This compound gear passes torque between two acetal gears in a small gearmotor. Datum: its underside, z = 0, where it rests on the hub of a gear below.

- It turns freely on a 1.5 mm steel pin, greased, at up to 588 rpm.
- High mesh, z = 4.4 to 6.6: driven 12 : 26 by a pinion of module 0.5, shift +0.3, centres 9.6 mm, 11 N at stall.
- Low mesh, z = 0 to 3.8: drives a 25-tooth wheel at 11 : 25, module 0.6, shift -0.25, centres 10.8 mm, 20 N at stall.
- Above z = 3.8 a shaft on the 10.8 mm centre limits the radius to 7.3 mm.
- The pin's upper socket, 3.9 mm across, comes down to z = 6.1. Leave 0.2 mm of float under it.
- Make 50,000 a year for damp air.

Both mates are acetal, so this gear is unfilled nylon, injection moulded with its two rings of teeth in one piece.

The pinion is underneath and the wheel on top. The pinion's 11 teeth run 4.4 mm up to the wheel, which covers the 3.8 mm face of its mate and keeps the two wheels 0.6 mm apart. Its shift of +0.25 thickens the feet of so few teeth. The wheel has 26 teeth on a 2.2 mm face and is 13.9 mm over its tips, inside the 7.3 mm radius.

The pin's socket reaches lower than the top of the wheel. A dish 0.7 mm deep and about 8.4 mm wide lets it in, with its floor at z = 5.9 for the 0.2 mm of float.

The bore is 1.55 mm, 0.05 mm over the pin, and runs 5.9 mm up to the floor of the dish, so the gear can cock only slightly.

The part in CadQuery (millimetres):

```python
"""Third gear. Dished wheel with its pinion underneath, high on the centre pin; the cover's socket reaches into the dish"""

from math import acos, cos, pi, radians, sin, tan
import cadquery as cq

INSIDE_R = 0.4


class Teeth:
    def __init__(self, count, module, shift, backlash):
        self.count = count
        self.module = module
        self.shift = shift
        self.backlash = backlash

    @property
    def pitch_r(self):
        return self.count * self.module / 2

    @property
    def tip_r(self):
        return self.pitch_r + (1 + self.shift) * self.module

    @property
    def root_r(self):
        return self.pitch_r - (1.25 - self.shift) * self.module


def mesh(pinion, wheel, module, centres, shift, backlash):
    """A pinion with its profile shift, and the wheel whose own shift makes up the distance between their centres."""
    both_shifts = centres / module - (pinion + wheel) / 2
    return Teeth(pinion, module, shift, backlash), Teeth(wheel, module, both_shifts - shift, backlash)


PRESSURE_ANGLE, PIN_CENTRES, OUTPUT_CENTRES = 20, 9.6, 10.8
_, WHEEL_3 = mesh(12, 26, 0.5, PIN_CENTRES, shift=0.3, backlash=0.1)
PINION_3, _ = mesh(11, 25, 0.6, OUTPUT_CENTRES, shift=0.25, backlash=0.1)
FACE_3 = 2.2
FACE_OUT = 3.8
GEAR_GAP = 0.6
LEAD_IN = 0.3
RUN_PLAY = 0.05
PIN_D = 1.5
PINION_3_H = FACE_OUT + GEAR_GAP
DISH_DEPTH = 0.7
RIM_T = 1.6


def gear_outline(teeth, z=0, turn=0):
    """Involute teeth with round roots; the first is turned by so many pitches from +x."""
    angle = radians(PRESSURE_ANGLE)
    base_r = teeth.pitch_r * cos(angle)
    foot_r = max(base_r, teeth.root_r + 0.25 * teeth.module)
    flank_r = (foot_r, (foot_r + teeth.tip_r) / 2, teeth.tip_r)
    pitch = 2 * pi / teeth.count
    thickness = teeth.module * (pi / 2 + 2 * teeth.shift * tan(angle)) - teeth.backlash / 2

    def half_tooth(r):
        lean = acos(base_r / r)
        return thickness / (2 * teeth.pitch_r) + tan(angle) - angle - tan(lean) + lean

    def polar(r, a):
        return r * cos(a), r * sin(a)

    outline = cq.Workplane("XY", origin=(0, 0, z)).moveTo(*polar(foot_r, turn * pitch - half_tooth(foot_r)))
    for k in range(teeth.count):
        middle = (k + turn) * pitch
        rising = [polar(r, middle - half_tooth(r)) for r in flank_r]
        falling = [polar(r, middle + half_tooth(r)) for r in reversed(flank_r)]
        outline = (
            outline.threePointArc(*rising[1:])
            .lineTo(*falling[0])
            .threePointArc(*falling[1:])
            .threePointArc(polar(teeth.root_r, middle + pitch / 2), polar(foot_r, middle + pitch - half_tooth(foot_r)))
        )
    return outline.close()


height, dish_d = PINION_3_H + FACE_3, 2 * (WHEEL_3.root_r - RIM_T)
floor_z, floor_r = height - DISH_DEPTH, dish_d / 2 - DISH_DEPTH * tan(radians(30))
dish = (
    cq.Workplane("XZ")
    .polyline([(0, floor_z), (floor_r, floor_z), (dish_d / 2, height), (0, height)])
    .close()
    .revolve(360, (0, 0), (0, 1))
    .faces("<Z")
    .edges()
    .fillet(INSIDE_R)
)

# A straight bore with a lead-in at its mouth
bore_r = (PIN_D + RUN_PLAY) / 2
bore = (
    cq.Workplane("XZ")
    .polyline([(0, 0), (bore_r + LEAD_IN, 0), (bore_r, LEAD_IN), (bore_r, height), (0, height)])
    .close()
    .revolve(360, (0, 0), (0, 1))
)

result = (
    gear_outline(PINION_3)
    .extrude(PINION_3_H)
    .union(gear_outline(WHEEL_3, z=PINION_3_H, turn=0.5).extrude(FACE_3))
    .cut(dish)
    .cut(bore)
)
```
